8,000 of these a year hold the hooks of a breaker's opening springs, one at each end of a spring. Each stands out from a steel arm or lug, 6 mm thick, with a reamed hole of 12.2 mm. The spring is of 4 mm wire, 30 mm outside, and its axis runs 8 mm from the arm's outer face. It pulls with 300 to 440 N, and its hook turns on the pin as the arm swings 35 degrees, for 25,000 operations. The hook must neither walk off nor touch the arm.

Strength is no problem: 440 N x 8 mm bends the 12.25 mm root with about 20 MPa. Wear under the hook is, so I turn the pin from heat-treated 42CrMo4 bar, in one holding.

The seat is 12.25 mm across and 6 long, a press fit of 0.05 mm that needs no clip. A 14 mm shoulder stops it at the arm's face.

The hook lies in a groove 10 mm across and 5 wide, centred 8 mm from that face. This leaves the 4 mm wire 0.5 mm on each side, and the 2 mm deep flanks keep it in line. A further 3.5 mm of full diameter outside the groove keeps it from slipping off. Both ends have a 0.4 mm lead-in, which helps the pressing.

The groove keeps the hook off the arm, but not the coils. These are 15 mm in radius on an axis only 8 mm out, so they reach 7 mm back, across the arm's whole thickness. The arm is 55 mm long and widens from 24 mm at the pin to 52 mm at its shaft. With the breaker closed it meets any coil within 43 mm of the pin's axis, and an ordinary hook starts the coils at about 17 mm. So I ask the spring's designer for a long hook at the arm's end, which starts the coils at least 45 mm from the pin's axis. The lug's round end reaches only 14 mm from its pin, so an ordinary hook will do there. Of the 231 mm between the pins of an open breaker, this leaves up to 169 mm for the coils. They take about 130 mm unstretched, but here they already pull 300 N. At 4.7 N/mm (140 N over the 30 mm that the swing adds) this would draw them out by 64 mm, to 194 mm. So I also ask for an initial tension of at least 120 N, which is about 124 MPa in the wire and usual for such a spring. The coils then open by only 38 mm, to 168 mm. The groove suits both hooks, so all the pins are alike.

The part in OpenSCAD (millimetres):

```openscad
// Opening spring pin.

$fn = 96;

TIGHT = 0.05;  // onto a shaft that is pressed in
PIN_D = 12;
FORK_BORE = PIN_D + 0.2;  // the reamed hole in the arm or lug
ARM_T = 6;
OPENING_ARM_X = 166;
OPENING_X = 180;
OPENING_SPRING = [30, 4, 10];

// Half section of a shaft from z = start; each step is [diameter, z of its end]. Both ends have a lead-in.
module stepped(start, steps, lead = 0.4) {
    last = len(steps) - 1;
    end = steps[last][1];
    polygon([
        [0, start],
        [steps[0][0] / 2 - lead, start],
        for (i = [0 : last]) each [
            [steps[i][0] / 2, i == 0 ? start + lead : steps[i - 1][1]],
            [steps[i][0] / 2, i == last ? end - lead : steps[i][1]]
        ],
        [steps[last][0] / 2 - lead, end],
        [0, end]
    ]);
}

// Steps of a pin of diameter d with a groove for a spring's hook.
function hook_groove(d, neck, wire, at) = [
    [d, at - wire / 2 - 0.5],
    [neck, at + wire / 2 + 0.5],
    [d, at + wire / 2 + 4]
];

module pin() {
    rotate_extrude()
        stepped(-ARM_T, concat(
            [[FORK_BORE + TIGHT, 0]],
            hook_groove(14, OPENING_SPRING[2], OPENING_SPRING[1], OPENING_X - OPENING_ARM_X - ARM_T)
        ));
}

pin();
```
